Two lamps at the back of a drive carrier have to show at its front, 160.9 mm away, through a straight passage in the frame; each needs its own light guide, 400,000 a year in all, in a V-0 grade. Measured from the front face, the passage starts as a seat 2.46 mm across and 2.5 mm deep with a keyway 1.7 mm wide that reaches 2.0 mm from the axis, narrows to a 2.1 mm bore as far as 9.4 mm, and goes on as a groove 1.7 mm wide, open at one side but narrowed there to 1.3 mm at 58 and 99 mm, with a pocket 0.5 mm deep in its floor from 15.4 to 18.5 mm. The guide goes in from the front by hand and must stay there without glue.

The light runs straight, so a plain round rod will do: clear PC V0, moulded in one piece and parted along its axis.

The rod is 1.5 mm across, which leaves 0.2 mm of play in the groove but is too wide to fall out where the mouth is 1.3 mm. At the front it ends in a lens 2.5 mm across and 2.5 mm long, slightly tight in its seat.

A barb 0.5 mm high stands 15.7 to 18.2 mm from the front. Rod and barb together measure 2.0 mm, so they pass the 2.1 mm bore when the rod is pushed to one side. The lens then centres the rod and springs the barb into the pocket. Its square end faces the front and keeps the rod from coming out.

The barb has to point at the groove's floor, so the lens has a key 1.5 mm wide, which fits the keyway one way only. The gate sits on this key, away from the rod.

The model, in FreeCAD:

```python
"""Light pipe."""

import FreeCAD as App
import Part
from FreeCAD import Vector

FRONT = -159
BAY_REAR = 0.3
BAR_T = 1.6
PIPE_D = 1.5
PIPE_END = BAY_REAR + BAR_T
LENS_D = 2.5
LENS_L = 2.5
LENS_KEY = (1.5, 1.8)
PIPE_BARB, PIPE_BARB_X = 0.5, (-143.3, -140.8)  # snaps into the floor of the groove

long = PIPE_END - FRONT
profile = Part.makePolygon([
    Vector(0, 0, 0),
    Vector(long, 0, 0),
    Vector(long, PIPE_D / 2 - 0.2, 0),
    Vector(long - 0.4, PIPE_D / 2, 0),
    Vector(LENS_L, PIPE_D / 2, 0),
    Vector(LENS_L, LENS_D / 2, 0),
    Vector(0, LENS_D / 2, 0),
    Vector(0, 0, 0),
])
pipe = Part.Face(profile).revolve(Vector(0, 0, 0), Vector(1, 0, 0), 360)

key = Part.makeBox(LENS_L, LENS_KEY[0], LENS_KEY[1], Vector(0, -LENS_KEY[0] / 2, 0))

barb = Part.makeCone(
    PIPE_BARB + 0.1,
    0.05,
    PIPE_BARB_X[1] - PIPE_BARB_X[0],
    Vector(PIPE_BARB_X[0] - FRONT, PIPE_D / 2 - 0.1, 0),
    Vector(1, 0, 0),
)

result = pipe.fuse(key).fuse(barb).removeSplitter()
Part.show(result)
```
